A toy robot's arm turns by hand on this part and must stay where it is put, against about 4 mN·m from its own weight, and stay on under a 90 N pull outward. Along the shoulder axis from the robot's middle, the torso offers 8.4 mm holes in a rib from 41.0 to 42.4 and in a wall from 45.3 to 48.5; the arm has a 7.1 mm square hole in a face from 48.8 to 51.2, with a rib behind it at 53.2, and both torso and arm are split along the axis and close round the part. An O-ring of 6 x 1.5 mm in the wall's hole gives the friction, and 200,000 parts are needed a year.

Since both neighbours split along the axis, the peg can have a flange in each and needs no screw. In the torso an 8.2 mm journal turns in the two holes, and a collar 11 across sits between rib and wall. Under 90 N it bears on 40 mm², at 2.3 MPa. In the arm a 7.0 mm square turns with the hole, and a disc 10.2 across and 1.5 thick holds the face from behind.

The O-ring's groove is 6 across and 1.8 wide, inside the wall. The ring is squeezed from 1.5 to 1.2 mm, or 20%. Its friction is to be measured on samples.

A blind bore of about 3 mm runs up to the disc, so that the thick core doesn't sink or void. At the groove 21 mm² is left, and the pull gives 4.3 MPa. Acetal slides well on the torso's plastic. The mould parts along the axis, and one slide forms the bore.

The model, in CadQuery:

```python
"""Shoulder peg. Along z, from the robot's middle: a journal with a collar and a groove for the O-ring, then a square that keys it in the arm."""

import math
import cadquery as cq

WALL = 1.9
DRAFT = math.tan(math.radians(0.7))
SHOULDER_X = 48.5
SHOULDER_RIB_X, SHOULDER_WALL = 41, 3.2  # a peg turns in a rib and in the end wall of its cap
PEG_R = 4.1
PEG_COLLAR_R = 5.5
PEG_SQUARE = 7
O_RING_D = 6
O_RING_X = SHOULDER_X - WALL / 2 - 0.2
ARM_X, ARM_FACE_T = SHOULDER_X + 0.3, 2.4  # the face at the shoulder and its thickness

start, collar, wall = SHOULDER_RIB_X - 0.5, SHOULDER_RIB_X + 1.7, SHOULDER_X - SHOULDER_WALL - 0.3
groove, inside = O_RING_X - 0.9, ARM_X + ARM_FACE_T + 0.2

journal = (
    cq.Workplane("XZ")
    .polyline([
        (0, start), (PEG_R - 0.3, start), (PEG_R, start + 0.3), (PEG_R, collar),
        (PEG_COLLAR_R, collar), (PEG_COLLAR_R, wall), (PEG_R, wall), (PEG_R, groove),
        (O_RING_D / 2, groove), (O_RING_D / 2, groove + 1.8),
        (PEG_SQUARE / 2 - 0.1, groove + 1.8), (PEG_SQUARE / 2 - 0.1, ARM_X), (0, ARM_X),
    ])
    .close()
    .revolve(360, (0, 0, 0), (0, 1, 0))
)
square = (
    cq.Workplane("XY", origin=(0, 0, ARM_X - 0.1))
    .rect(PEG_SQUARE, PEG_SQUARE)
    .extrude(inside - ARM_X + 0.1)
    .edges("|Z")
    .fillet(0.5)
)
head = cq.Workplane("XY", origin=(0, 0, inside)).circle(5.1).extrude(1.5)

# a blind bore, growing by its draft toward the open end
bore_end = start - 1
bore = (
    cq.Workplane("XZ")
    .polyline([(0, inside), (1.5, inside), (1.5 + DRAFT * (inside - bore_end), bore_end), (0, bore_end)])
    .close()
    .revolve(360, (0, 0, 0), (0, 1, 0))
)

result = journal.union(square).union(head).cut(bore)
```
